Design the clear body of a map compass: ruler, 4× magnifier, and carrier of dial and lid. Datum: dial axis, map face z = 0, x toward the cord; mm.

- Dial: Ø49.8 journal turns in it. A Ø52.5 spring presses up at z = 2; a Ø55 skirt rubs at z = 5.
- Two pointers, 5.5 × 1.6 × 0.5, at x = ±31.5, tops at z = 12.1.
- Lid: Ø1.8 pins at x = −32.8, z = 9.5. Its slots, 7.4 wide, lie at y = 0, ±13.8; O-rings press on y = ±17.2. Open flat, it stops at x = −35.5.
- Lid hook: 8 wide, at x = 41 to 42; its barb reaches back to x = 40 and pulls up at z = 2.7 to 3.7.
- Feet: Ø8, necks Ø3.5 gripping z = 1 to 3.8, at (−26, ±23), (52, 0).
- Cord Ø2.3, 100 N.

20 N acts on the open lid's tip, 80.8 from the pins. Scales: mm, inches, 1:24,000, 1:50,000. 50,000 a year.

Clear, flat and ruled means acrylic from a polished mould, with two side cores for the hinge bore. The dial fixes a 3 mm lip between z = 2 and 5, and that leaves two rails beside the 50 mm bore. At 64 mm wide they carry 20 × 113.6 = 2,270 N·mm at about 45 MPa of tension, against roughly 70 for acrylic.

Three lugs, 6.8 wide, stand in the lid's slots with 0.3 to spare each side. Their holes are 2 mm, so no tight pin stresses them. Posts lift the pointers to z = 12.1. The hook's window has a 45° ramp that the barb slides out under.

The cord passes a slot and a bridge. A channel 2.3 deep below the bridge keeps the cord off the map. The lens has 60 mm radii, which gives 4 times, and is sunk 0.15 below both faces against scratches. All ruler lines are 0.15 deep, too shallow to start a crack, and on the map face.

The part in FreeCAD (millimetres):

```python
"""Baseplate."""

import FreeCAD as App
import Part
from FreeCAD import Vector
from math import atan2, degrees, radians, sin, sqrt, tan

DRAFT = 1
LEAN = tan(radians(DRAFT))
PLAY = 0.3
GLUE = 0.1
TICK_W, TICK_DEPTH = 0.3, 0.25
FINE_DEPTH = 0.15  # lines in acrylic that bends are shallow, so that no crack starts from them
WIDTH, END_R = 64, 60
PLATE_BACK, PLATE_FRONT, PLATE_CORNERS = -35.5, 69, (10, 5)
PLATE_T, PLATE_BEVEL = 5, 0.4
RECESS_D = 55.2
RECESS_DEPTH, BORE_D = 2, 50
LENS_AT, LENS_D, LENS_RIM_D = (35, -12), 14.5, 15.5
LENS_R, LENS_SUNK = 60, 0.15  # biconvex, 4 x
WINDOW_X, WINDOW_L, WINDOW_W, WINDOW_ANGLE, RAMP = 43.3, 5, 10.2, 84, 1
RAMP_Z = 3.5  # top of the 45 degree ramp that the catch holds under
SLOT_X, SLOT_L, SLOT_W = 63.3, 4.2, 6.8
BRIDGE_L, BRIDGE_W = 3, 14.5
BRIDGE_RISE, BRIDGE_Z = 2.3, 5.9  # keeps the cord off the map
MARK_X, MARK_L, MARK_W, POST_L, POST_W = 31.5, 5.5, 1.6, 7.2, 4
MARK_T, MARK_TIP_R = 0.5, 0.25
RULE_ZERO, RULE_Y, SIXTEENTH = 57.5, 31.3, 25.4 / 16
MM_RULE = (85, {10: 4.2, 5: 2.2, 1: 1.3})
INCH_RULE = (56, {8: 3.6, 4: 1.8, 1: 0.9})
ROAMERS = {24000: ((60, -24.7), 20, {2: 2.8, 1: 1.8}), 50000: ((51.3, 25.3), 10, {1: 1.8})}  # a kilometre each way from a corner
FEET_AT = [(-26, 23), (-26, -23), (52, 0)]
FOOT_SEAT_D = 8.4
STUD_D = 4.5
FOOT_SUNK = 1
STUD_NECK = 3.5
STUD_SUNK = 1.2
HINGE_X = -32.8
LUGS, LUG_R, LUG_W, LUG_PITCH = 3, 2.5, 6.8, 13.8
HINGE_Z, LUG_ROOT_R, LEAD_L, LEAD_ANGLE, LEAD_DROP = 9.5, 0.6, 0.9, 30, 1
PIN_HOLE = 2
BEZEL_D = 55
BEZEL_H = 8
DIAL_R = 21.5
DIAL_SLOPE = 10
DIAL_INSET = 0.9
INDEX_Z = PLATE_T + BEZEL_H - (BEZEL_D / 2 - DIAL_INSET - DIAL_R) * tan(radians(DIAL_SLOPE))  # level with the ends of the ticks

X, Y, Z = Vector(1, 0, 0), Vector(0, 1, 0), Vector(0, 0, 1)


def rounded(arcs, inset=0, z=0):
    """Wire through arcs (x, y, radius, start angle, end angle), with straight lines between them."""
    curves = [Part.makeCircle(r - inset, Vector(x, y, z), Z, start, end) for x, y, r, start, end in arcs]
    edges = []
    for curve, following in zip(curves, curves[1:] + curves[:1]):
        edges.append(curve)
        a = curve.valueAt(curve.LastParameter)
        b = following.valueAt(following.FirstParameter)
        if a.distanceToPoint(b) > 1e-6:
            edges.append(Part.LineSegment(a, b).toShape())
    return Part.Wire(edges)


def prism(arcs, height):
    """Straight solid on a plan of arcs."""
    return Part.Face(rounded(arcs)).extrude(Vector(0, 0, height))


def drafted(arcs, height, draft=DRAFT):
    """Solid on a plan of arcs, narrower toward the top."""
    top = rounded(arcs, height * tan(radians(draft)), height)
    return Part.makeLoft([rounded(arcs), top], True, True)


def rectangle(length, width, r):
    """Plan of a rectangle with round corners."""
    x, y = length / 2 - r, width / 2 - r
    return [(x, y, r, 0, 90), (-x, y, r, 90, 180), (-x, -y, r, 180, 270), (x, -y, r, 270, 360)]


def outline(back, front, corners):
    """Plan of the plate: straight sides and back, arched front, round corners."""
    side = WIDTH / 2
    back_r, front_r = corners
    hub = front - END_R
    reach = sqrt((END_R - front_r) ** 2 - (side - front_r) ** 2)
    angle = degrees(atan2(side - front_r, reach))
    return [
        (hub, 0, END_R, -angle, angle),
        (hub + reach, side - front_r, front_r, angle, 90),
        (back + back_r, side - back_r, back_r, 90, 180),
        (back + back_r, back_r - side, back_r, 180, 270),
        (hub + reach, front_r - side, front_r, -90, -angle),
    ]


def pointer(length, width, tip_r):
    """Plan of an index: a 60 degree point toward -X, and a round end."""
    tip, end, side = -length / 2 + tip_r, (length - width) / 2, width / 2
    shoulder = tip + (side - tip_r) / tan(radians(30))
    return [
        (end, 0, side, -90, 90),
        (shoulder, side - tip_r, tip_r, 90, 120),
        (tip, 0, tip_r, 120, 240),
        (shoulder, tip_r - side, tip_r, 240, 270),
    ]


def groove(length, width=TICK_W, depth=FINE_DEPTH):
    """A V line along +X, engraved in a face that looks down."""
    a = Vector(0, -0.6 * width, -0.2 * depth)
    b = Vector(0, 0.6 * width, -0.2 * depth)
    return Part.Face(Part.makePolygon([a, b, Vector(0, 0, depth), a])).extrude(X * length)


def turned(x, y, angle):
    """A place on the underside, turned about Z."""
    return App.Placement(Vector(x, y, 0), App.Rotation(Z, angle))


def ticks(place, parts, lengths, first=0):
    """A scale: tick number i lies at place(i)."""
    scale = []
    for i in range(first, parts + 1):
        tick = groove(lengths[max(n for n in lengths if i % n == 0)])
        tick.Placement = place(i)
        scale.append(tick)
    return scale


root_z = PLATE_T - 2 * PLATE_BEVEL
spread = (HINGE_Z - root_z) * LEAN
plate = drafted(outline(PLATE_BACK, PLATE_FRONT, PLATE_CORNERS), PLATE_T)
plate = plate.makeChamfer(PLATE_BEVEL, [e for e in plate.Edges if e.CenterOfMass.z > PLATE_T - 0.01])

# Hinge lugs
lug_block = Part.Face(
    Part.makePolygon(
        [
            Vector(HINGE_X - 2 * LUG_R, y, z)
            for y, z in [
                (-LUG_W / 2 - spread, root_z),
                (LUG_W / 2 + spread, root_z),
                (LUG_W / 2 - spread, 2 * HINGE_Z - root_z),
                (-LUG_W / 2 + spread, 2 * HINGE_Z - root_z),
                (-LUG_W / 2 - spread, root_z),
            ]
        ]
    )
).extrude(X * (4 * LUG_R))
lug_front = Vector(HINGE_X + LUG_R, -WIDTH / 2, HINGE_Z)
lug_top = Vector(HINGE_X, -WIDTH / 2, HINGE_Z + LUG_R)
lug_back = Vector(HINGE_X - LUG_R, -WIDTH / 2, HINGE_Z)
lug_sides = Part.makePolygon(
    [
        lug_back,
        Vector(HINGE_X - LUG_R - spread, -WIDTH / 2, root_z),
        Vector(HINGE_X + LUG_R + spread, -WIDTH / 2, root_z),
        lug_front,
    ]
)
lug_arc = Part.Arc(lug_front, lug_top, lug_back).toShape()
lug = Part.Face(Part.Wire([lug_arc] + lug_sides.Edges)).extrude(Y * WIDTH).common(lug_block)
lugs = [lug.translated(Y * ((i - (LUGS - 1) / 2) * LUG_PITCH)) for i in range(LUGS)]
lug_roots = App.BoundBox(
    HINGE_X - 1, -LUG_PITCH - LUG_W, PLATE_T - 0.1,
    HINGE_X + 2 * LUG_R, LUG_PITCH + LUG_W, PLATE_T + 0.1,
)
plate = plate.fuse(lugs)
plate = plate.makeFillet(LUG_ROOT_R, [e for e in plate.Edges if lug_roots.isInside(e.CenterOfMass)])

# A crescent lead-in on both outer lugs eases them between the O-rings
lead_axis = Vector(HINGE_X, 0, HINGE_Z - LEAD_DROP)
corner = lead_axis + Vector(LUG_R + LEAD_DROP - LEAD_L, LUG_PITCH + LUG_W / 2, 0)
along = App.Rotation(Z, -LEAD_ANGLE).multVec(X * LUG_R)
across = App.Rotation(Z, 90 - LEAD_ANGLE).multVec(X * LUG_R)
lead = Part.Face(
    Part.makePolygon([corner, corner + along, corner + along + across, corner + across, corner])
).revolve(lead_axis, Vector(0, -1, 0), 180)
plate = plate.cut(lead).cut(lead.mirror(Vector(), Y))

# Posts that hold the index marks level with the degree scale; a hairline runs on from each point
post = drafted(rectangle(POST_L, POST_W, 1.5), INDEX_Z - root_z).translated(Vector(MARK_X, 0, root_z))
mark = prism(pointer(MARK_L + 2 * GLUE, MARK_W + 2 * GLUE, MARK_TIP_R + GLUE), -MARK_T)
mark = mark.translated(Vector(MARK_X, 0, INDEX_Z))
hairline = (
    groove(2 * MARK_X, depth=TICK_DEPTH)
    .rotated(Vector(), X, 180)
    .translated(Vector(-MARK_X, 0, INDEX_Z))
)
plate = plate.fuse(post).fuse(post.rotated(Vector(), Z, 180))
plate = plate.cut(mark).cut(mark.rotated(Vector(), Z, 180)).cut(hairline)

# Bore for the hinge pins, stepped bore for the retaining ring
pin_bore = Part.makeCylinder(PIN_HOLE / 2, WIDTH, Vector(HINGE_X, -WIDTH / 2, HINGE_Z), Y)
plate = (
    plate.cut(pin_bore)
    .cut(Part.makeCylinder(BORE_D / 2, PLATE_T))
    .cut(Part.makeCylinder(RECESS_D / 2, RECESS_DEPTH))
)

# Lens, sunk below both faces
crown, sag = PLATE_T / 2 - LENS_SUNK, LENS_R - sqrt(LENS_R**2 - LENS_D**2 / 4)
lens_mid = Vector(*LENS_AT, PLATE_T / 2)
lens_top = lens_mid + Vector(0, 0, crown)
lens_edge = lens_mid + Vector(LENS_D / 2, 0, crown - sag)
lens_arc = Part.Arc(
    lens_top,
    lens_mid + Vector(LENS_D / 4, 0, crown - LENS_R + sqrt(LENS_R**2 - LENS_D**2 / 16)),
    lens_edge,
).toShape()
lens_rim = Part.makePolygon(
    [
        lens_edge,
        lens_mid + Vector(LENS_RIM_D / 2, 0, PLATE_T / 2),
        lens_mid + Vector(0, 0, PLATE_T / 2),
        lens_top,
    ]
)
lens = Part.Face(Part.Wire([lens_arc] + lens_rim.Edges)).revolve(lens_mid, Z, 360)
plate = plate.cut(lens).cut(lens.mirror(Vector(0, 0, PLATE_T / 2), Z))

# Latch window with its ramp
mouth_r = RAMP + 0.3
mouth_x = WINDOW_L / 2 + RAMP - mouth_r
wide_y = WINDOW_W / 2 + RAMP - mouth_r / tan(radians(WINDOW_ANGLE)) - mouth_r / sin(radians(WINDOW_ANGLE))
narrow_y = wide_y - 2 * mouth_x / tan(radians(WINDOW_ANGLE))
mouth = [
    (mouth_x, wide_y, mouth_r, 0, 180 - WINDOW_ANGLE),
    (-mouth_x, narrow_y, mouth_r, 180 - WINDOW_ANGLE, 180),
    (-mouth_x, -narrow_y, mouth_r, 180, 180 + WINDOW_ANGLE),
    (mouth_x, -wide_y, mouth_r, 180 + WINDOW_ANGLE, 360),
]
window = [
    prism(mouth, RAMP_Z - RAMP),
    drafted(mouth, RAMP, 45).translated(Z * (RAMP_Z - RAMP)),
    Part.Face(rounded(mouth, RAMP, RAMP_Z)).extrude(Z * PLATE_T),
]
for part in window:
    plate = plate.cut(part.translated(X * WINDOW_X))

# Cord slot, and the bridge that arches over the cord
bridge_x = SLOT_X + SLOT_L / 2
bridge_start = Vector(bridge_x, -BRIDGE_W / 2, root_z)
bridge_end = Vector(bridge_x, BRIDGE_W / 2, root_z)
bridge = Part.Face(
    Part.Wire(
        [
            Part.Arc(bridge_start, Vector(bridge_x, 0, BRIDGE_Z), bridge_end).toShape(),
            Part.LineSegment(bridge_end, bridge_start).toShape(),
        ]
    )
).extrude(X * BRIDGE_L)
slot = prism(rectangle(SLOT_L, SLOT_W, 0.8), PLATE_T).translated(X * SLOT_X)
passage = Part.makeBox(2 * (PLATE_FRONT - SLOT_X), SLOT_W, BRIDGE_RISE, Vector(SLOT_X, -SLOT_W / 2, 0))
plate = plate.fuse(bridge).cut(slot).cut(passage)

# Seats for the feet
for x, y in FEET_AT:
    plate = (
        plate.cut(Part.makeCylinder(FOOT_SEAT_D / 2, FOOT_SUNK, Vector(x, y, 0)))
        .cut(Part.makeCylinder(STUD_NECK / 2, PLATE_T, Vector(x, y, 0)))
        .cut(Part.makeCylinder((STUD_D + PLAY) / 2, STUD_SUNK, Vector(x, y, PLATE_T - STUD_SUNK)))
    )
plate = plate.removeSplitter()

# Rules and map scales
lines = ticks(lambda i: turned(RULE_ZERO - i, -RULE_Y, 90), *MM_RULE)
lines += ticks(lambda i: turned(RULE_ZERO - i * SIXTEENTH, RULE_Y, -90), *INCH_RULE)
for ratio, ((x, y), parts, lengths) in ROAMERS.items():
    step, inward = 1e6 / ratio / parts, 1 if y < 0 else -1
    lines += ticks(lambda i: turned(x - i * step, y, 90 * inward), parts, lengths, first=1)
    lines += ticks(lambda i: turned(x, y + inward * i * step, 180), parts, lengths, first=1)
    for angle in (180, 90 * inward):
        base = groove((parts - 1) * step + 2 * TICK_W)
        base.Placement = turned(x, y, angle).multiply(turned(step - TICK_W, 0, 0))
        lines.append(base)

result = plate.cut(lines)
Part.show(result)
```
